The first reduction of a robot's wheel drive needs a gear that takes the motor's speed down 4 to 1 and passes it on. Measure z from the motor's face.

It turns on a fixed 2 mm steel pin, between case faces at z 2.8 and z 11.1. On one side, 15 mm away, is the motor's pinion: acetal, 12 teeth, module 0.5, shift +0.3, z 2.8 to 6.2. On the other, 18 mm away, is the next gear: acetal, 48 teeth, module 0.6, shift -0.3, z 6.5 to 10.5. All teeth are 20°.

The gear turns at 1,125 rpm in both directions. When the robot strains at an edge it carries 23 mN m. The case is closed and greased for life, but the air in it can be damp. Each robot has two drives, so 400,000 are needed a year.

One moulding with two sets of teeth does the job: 48 teeth of module 0.5 for the motor's pinion, and 12 of module 0.6 for the next gear. No joint then has to carry torque between them.

Both neighbours are acetal, so this one is PA6; unlike plastics wear less on each other. It is injection moulded.

The large teeth lie at z 3 to 6, which leaves 0.5 mm to the next gear's face. The small ones run on to z 10.9, past the whole width of their mate. Total length is 7.9 mm in a room of 8.3, so it can't bind.

The small teeth are shifted by +0.3 against undercut, the large by -0.3 to suit their pinion. Peak force on the small ones is 23 mN m / 3.6 mm = 6.4 N over a 4 mm face, which is modest. The 2.2 mm bore runs free on the pin even when PA6 takes up water.

CAD program (FreeCAD, mm):

```python
"""Wheel first gear."""

import math
import FreeCAD as App
import Part
from FreeCAD import Vector

SIDES = (1, -1)


def polar(r, angle):
    return Vector(r * math.cos(math.radians(angle)), r * math.sin(math.radians(angle)), 0)


PLAY = 0.2
PIN = 2  # the steel pin that the gear turns on
PINION, SHIFT, BACKLASH = 12, 0.3, 0.1
WHEEL_STAGES = ((0.5, 48), (0.6, 48), (0.7, 45))  # module and teeth: 60 to 1
WHEEL_GEARS = ((3, 6), (6.5, 10.5), (11.3, 16.8))  # faces of the three wheels


def teeth(module, count, shift, gap_first=False):
    """Involute spur teeth, 20 degrees; a tooth or a gap lies on +x."""
    involute = lambda a: math.tan(a) - a
    pitch, pressure = module * count / 2, math.radians(20)
    base, root, tip = pitch * math.cos(pressure), pitch + module * (shift - 1.25), pitch + module * (shift + 1)
    thick = module * (math.pi / 2 + 2 * shift * math.tan(pressure)) - BACKLASH / 2
    half = lambda r: math.degrees(thick / 2 / pitch + involute(pressure) - involute(math.acos(min(base / r, 1))))
    low, step = max(base, root), 360 / count
    flank = (low, 0.6 * low + 0.4 * tip, tip)
    edges = []
    for a in (step * (k + gap_first / 2) for k in range(count)):
        for way in SIDES:
            edges.append(Part.Arc(*[polar(r, a + way * half(r)) for r in flank]).toShape())
            if low > root:
                edges.append(Part.LineSegment(polar(root, a + way * half(low)), polar(low, a + way * half(low))).toShape())
        edges.append(Part.Arc(*[polar(tip, a + k * half(tip)) for k in (-1, 0, 1)]).toShape())
        edges.append(Part.Arc(polar(root, a + half(low)), polar(root, a + step / 2), polar(root, a + step - half(low))).toShape())
    return Part.Face(Part.Wire(Part.sortEdges(edges)[0]))


def prism(face, z0, z1):
    """A face in XY extruded from z0 to z1."""
    return face.translated(Vector(0, 0, z0)).extrude(Vector(0, 0, z1 - z0))


def bore(d, z0, z1):
    return Part.makeCylinder(d / 2, z1 - z0, Vector(0, 0, z0))


def lead_in(d, z, size=0.3):
    """A chamfer at the mouth of a bore that opens downward."""
    return Part.makeCone(d / 2 + 2 * size, d / 2, 2 * size, Vector(0, 0, z - size))


stages = WHEEL_STAGES
k = 0
faces = WHEEL_GEARS[0]
pinion_end = WHEEL_GEARS[1][1] + 0.4

wheel = prism(teeth(*stages[k], -SHIFT, True), *faces)
pinion = prism(teeth(stages[k + 1][0], PINION, SHIFT), faces[1], pinion_end)
p = wheel.fuse(pinion).removeSplitter()
p = p.cut(bore(PIN + PLAY, faces[0], pinion_end))
p = p.cut(lead_in(PIN + PLAY, faces[0]))

result = p
Part.show(result)
```
